- Turns a quarter turn on top of a lock's key cylinder and moves two opposite bolts, out and back.
- Datum: the turning axis, and the face that the part lies on.
- Drive: two opposite lugs, 4 mm wide, from radius 4.8 to 7.9 and 2.3 mm high. When locked they stand square to the bolts' travel; to open, they turn anticlockwise, seen from above.
- Surrounding opening: 14.7 mm diameter, up to 2.6 mm.
- Bolts: 4 mm plates with undersides at 2.6 mm. Each has a cross slot, 3.8 mm wide, whose centreline is 4.4 mm outboard of the axis when locked and 0.8 mm past it when open.
- Roof above: 7.2 mm.
- Worst load: 1.5 N m from the key with one bolt jammed at the start.
- A thief's drill may come up the axis through an 8 mm keyhole.
- Greased, but damp and salty.
- 50,000 a year.

Drive pins have to follow the slots from 4.4 mm on one side to 0.8 mm on the other in 90°. A radius of 4.5 mm, starting at 10°, does this: 4.5 cos 10° = 4.4 and 4.5 sin 10° = 0.8.

At the start a jammed bolt meets a lever of 0.78 mm, so one pin can see 1.5 / 0.00078 = 1,920 N. With the bolt pressed up against the roof, mid-contact is 2.2 mm from the root, and a 3.5 mm pin bends at about 1,000 MPa. Hardened sintered steel breaks at about that, so a pressed cam could lose a pin with the lock shut. The cam is therefore of wrought 50CrMo4, hardened to 55 HRC, which yields at over 1,500 MPa, half as much again as the pin sees. A 0.5 mm fillet eases each root.

The drill settles the plate: 14.5 mm across, 2.3 mm thick, at 55 HRC and without a centre hole. The lugs engage two slots at the rim, 4.1 mm wide, which leave 9.2 mm solid between them, more than the keyhole. Plate, slots and pins are turned and milled from bar before hardening, with a 1 mm cutter for the slots' corners. Zinc flake keeps off rust.

CAD program (CadQuery, mm):

```python
"""Cam, of wrought 50CrMo4 at 55 HRC. Hard and solid in its middle: it stops a drill that comes up the keyway."""

import cadquery as cq

PLAY = 0.2
CAM_D, CAM_T, LUG_W, LUG_R = 14.5, 2.3, 4, 4.8
CRANK_R, CRANK_ANGLE, CRANK_D, CRANK_H = 4.5, 10, 3.5, 3.5

notch_y = LUG_R - PLAY + CAM_D / 2
notches = (
    cq.Workplane("XY")
    .pushPoints([(0, notch_y), (0, -notch_y)])
    .rect(LUG_W + PLAY / 2, CAM_D)
    .extrude(CAM_T)
)

plate = (
    cq.Workplane("XY")
    .circle(CAM_D / 2)
    .extrude(CAM_T)
    .cut(notches)
    .edges("|Z")
    .filter(lambda e: abs(e.Center().y) > 1)
    .fillet(0.5)
)

pins = (
    cq.Workplane("XY", origin=(0, 0, CAM_T))
    .polarArray(CRANK_R, CRANK_ANGLE, 360, 2)
    .circle(CRANK_D / 2)
    .extrude(CRANK_H)
)

cam = (
    plate.union(pins)
    .faces("|Z")
    .faces(">Z[1]")
    .edges(cq.selectors.RadiusNthSelector(1))
    .fillet(0.5)
)

result = cam
```
